- A gripper floats sideways under a robot's flange; two air cylinders push it back to the middle. This part passes their force to the moving plate.
- Datum: the moving plate's mounting face, at its middle; depths run from there toward the fixed plate.
- Moving plate: two M10 threads, 22 mm each side of the middle along the travel, 22 mm of thread.
- Piston rods: M8 ends, 12 mm long, on the line of travel, 32 mm deep. Their shoulders stand 60 mm each side of the middle.
- The fixed plate has a groove along the travel, 48 mm wide, with its floor 46 mm deep.
- Travel 15 mm each way; force 1,150 N, either way.
- Yearly need: 400.

The rods fix the length: 120 mm from shoulder to shoulder. The groove limits the rest. A section of 44 × 44 mm leaves 2 mm on either side and 2 mm above the floor, and it slides along the groove without touching.

With flat ends and no curves, the block is sawn from 6061-T6 bar, counterbored and drilled. Each end has an M8 thread, 14 mm deep, for a rod. Screwed in, the rods can't drop out when the air is off.

Two M10 screws come from the groove's side. Their heads sink 15 mm deep in 18 mm counterbores, so that nothing projects into the 2 mm gap, and 29 mm of metal remain under them. The push acts 32 mm from the joint, which makes 1,150 × 0.032 = 37 N m, a light load for two M10 that stand 44 mm apart in its direction.

The model, in build123d:

```python
"""Centre block. x is the travel. z runs toward the moving plate, whose mounting face lies at z = 346, so a depth in the brief is 346 - z."""

import math
from typing import NamedTuple
from build123d import *

X, Y, Z, O = Vector(1, 0, 0), Vector(0, 1, 0), Vector(0, 0, 1), Vector(0, 0, 0)
V, CUT = Vector, Mode.SUBTRACT
PITCH = {3: 0.5, 4: 0.7, 5: 0.8, 6: 1, 8: 1.25, 10: 1.5, 12: 1.75, 16: 2, 20: 2.5, 24: 3}


class Holes(NamedTuple):
    """Like holes. Their mouths lie at spots and look along out."""
    name: str
    spots: list
    out: Vector
    d: float
    depth: float
    kind: str = "through"  # or "blind", "reamed", "tapped", "tapped through"
    sink: tuple = (0, 0)  # counterbore above the mouth: diameter, height
    fine: float = 0  # pitch, if not coarse

    @property
    def pitch(self):
        return self.fine or PITCH[self.d]


class Seat(NamedTuple):
    """A round bore or spot face. Its floor lies at `at`; inner is the diameter that is open already."""
    name: str
    at: Vector
    out: Vector
    d: float
    high: float
    inner: float = 0
    lead: float = 0  # lead-in chamfer


def across(axis, at=O):
    """The plane square to an axis."""
    return Plane(V(at), x_dir=Y if abs(axis.X) > 0.9 else X - axis * axis.X, z_dir=axis)


CARRIER_Z = 346
CENTRING_Z = 314
CENTRE_BLOCK, CENTRE_SCREWS = ((-60, -22, 302), (60, 22, CARRIER_Z)), [X * -22, X * 22]
CENTRE_BLOCK_CUTS = [Holes("screws", [p + Z * 317 for p in CENTRE_SCREWS], -Z, 11, CARRIER_Z - 317, sink=(18, 15)),
                     *[Holes("piston rod", [way * CENTRE_BLOCK[1][0] + Z * CENTRING_Z], way, 8, 14, "tapped") for way in (X, -X)]]


def turn(profile, axis=Z, at=O, mode=Mode.ADD):
    """Revolves (radius, height) points about an axis."""
    plane = across(axis, at)
    outline = Wire.make_polygon([plane.from_local_coords((r, 0, h)) for r, h in profile])
    return revolve(Face(outline), Axis(at, axis), mode=mode)


def hole_shape(h):
    r = h.d / 2
    top = [(0, h.sink[1]), (h.sink[0] / 2, h.sink[1]), (h.sink[0] / 2, 0), (r, 0)] if h.sink[0] else [(0, 0), (r, 0)]
    if h.kind == "tapped":
        core, deep = (h.d - h.pitch) / 2, h.depth + 3 * h.pitch
        end = [(r, -h.depth), (core, -h.depth), (core, -deep), (0, -deep - core * math.tan(math.radians(20)))]
    else:
        end = [(r, -h.depth), (0, -h.depth - r * math.tan(math.radians(31)) * (h.kind == "blind"))]
    return turn(top + end, mode=Mode.PRIVATE)


def machine(*cuts):
    """Takes seats, flats and holes out of the part that is being built."""
    for c in cuts:
        if isinstance(c, Holes):
            shape = hole_shape(c)
            add([across(c.out, p) * shape for p in c.spots], mode=CUT)
        elif isinstance(c, Seat):
            mouth = [(c.d / 2, c.high - c.lead), (c.d / 2 + c.lead, c.high)] if c.lead else [(c.d / 2, c.high)]
            turn([(0, 0), (c.d / 2, 0), *mouth, (0, c.high)], c.out, c.at, CUT)
        else:
            face = Face.make_rect(c.length, c.width)
            face = face.fillet_2d(c.r, face.vertices()) if c.r else face
            extrude(Plane(c.at, x_dir=c.along, z_dir=c.out) * face, c.high, mode=CUT)


def slab(low, high, mode=Mode.ADD):
    return add(Pos(low) * Solid.make_box(*(V(high) - V(low))), mode=mode)


box = CENTRE_BLOCK
cuts = CENTRE_BLOCK_CUTS

with BuildPart() as part:
    slab(*box)
    machine(*cuts)

result = part.part
```
